- Last gear of a drive train: it takes the torque from an acetal pinion and passes it to an upright steel shaft.
- Pinion: 10 teeth, module 0.5, 20 degrees, shifted by +0.3. Its axis is 12.55 mm away, and the ratio is 4:1.
- Datum: the face of the shaft's acetal bearing, z = 0. The pinion's teeth run from z = 0.1 to 3.6. Above that, a large wheel sweeps over the gear.
- Shaft: a knurled end 2.5 mm across, from a shoulder at z = 0.1 up to 4.5.
- The housing's wall is 11.5 mm from the shaft. A curb stands up to z = -0.1 inside it.
- 156 rpm; 23 N mm running and 72 at a stall.
- Greased once; 100,000 a year.

Four times ten teeth gives 40. The pinion is shifted outward by 0.3 module, so this gear is shifted inward by the same amount, and the centres stay at 12.5 mm plus 0.05 of play.

The teeth are 2.7 mm wide. A stall loads them with 72 / 10 = 7.2 N. With a form factor of about 0.35 the root sees 7.2 / (2.7 x 0.5 x 0.35) = 15 MPa, which nylon carries. Nylon also pairs well with the acetal pinion and bearing.

The bore is 2.42 mm, 0.08 under the shaft's end, so the knurl bites and no key is needed. A chamfer of 0.2 mm leads it on.

Under the teeth a low hub, 6.6 mm across and 0.2 high, meets the shoulder and is all that can touch the bearing. The top stays 0.6 mm below the wheel that sweeps over it. A plain disc, it is moulded with the teeth along the pull.

The part in CadQuery (millimetres):

```python
"""Output gear. Its origin lies on the shaft's axis, 1.1 mm below the bearing's face that is the brief's z = 0."""

import math
import cadquery as cq

DRAFT = 1
SHAFT_END = (2.5, 4.4)
KNURL_BITE = 0.08
MODULE = 0.5
WHEEL_TEETH = 40
SHIFT = 0.3
BACKLASH = 0.06
PRESSURE, ADDENDUM = math.radians(20), {WHEEL_TEETH: 1.05}
LOW_MESH = (1.4, 4.1)


def lean(height, draft=DRAFT):
    return abs(height) * math.tan(math.radians(draft))


def post(d, z0, z1, draft=DRAFT):
    """A round boss, d across at z0 and narrowing to z1."""
    height = abs(z1 - z0)
    cone = cq.Solid.makeCone(d / 2, d / 2 - lean(height, draft), height, cq.Vector(0, 0, z0), cq.Vector(0, 0, z1 - z0))
    return cq.Workplane(obj=cone)


def tooth_angle(teeth, module, shift, radius):
    """Half the angle that an involute tooth takes at that radius."""
    base = module * teeth / 2 * math.cos(PRESSURE)
    roll = math.acos(min(base / radius, 1))
    thickness = module * (math.pi / 2 + 2 * shift * math.tan(PRESSURE)) - BACKLASH
    return thickness / (module * teeth) + math.tan(PRESSURE) - PRESSURE - math.tan(roll) + roll


def spur(teeth, shift, z):
    """The outline of a spur gear, with a tooth on +x."""
    pitch = MODULE * teeth / 2
    root, tip = pitch + MODULE * (shift - 1.25), pitch + MODULE * (shift + ADDENDUM[teeth])
    start = max(root, pitch * math.cos(PRESSURE))
    middle_radius, step = (start + tip) / 2, 2 * math.pi / teeth

    def spot(r, middle, side):
        a = middle + side * tooth_angle(teeth, MODULE, shift, r)
        return r * math.cos(a), r * math.sin(a)

    outline = cq.Workplane("XY", origin=(0, 0, z)).moveTo(*spot(root, 0, -1))
    for k in range(teeth):
        middle = k * step
        if k > 0:
            outline = outline.lineTo(*spot(root, middle, -1))
        if root < start:
            outline = outline.lineTo(*spot(start, middle, -1))
        outline = outline.threePointArc(spot(middle_radius, middle, -1), spot(tip, middle, -1))
        outline = outline.lineTo(*spot(tip, middle, 1))
        outline = outline.threePointArc(spot(middle_radius, middle, 1), spot(start, middle, 1))
        if root < start:
            outline = outline.lineTo(*spot(root, middle, 1))
    return outline.close()


def teeth(count, shift, z0, z1):
    return spur(count, shift, z0).extrude(z1 - z0)


gear = (
    teeth(WHEEL_TEETH, -SHIFT, *LOW_MESH)
    .union(post(6.6, LOW_MESH[0], LOW_MESH[0] - 0.2))
    .faces(">Z")
    .workplane(origin=(0, 0, 0))
    .hole(SHAFT_END[0] - KNURL_BITE)
)
gear = gear.faces("<Z").edges(cq.selectors.RadiusNthSelector(0)).chamfer(0.2)

result = gear
```
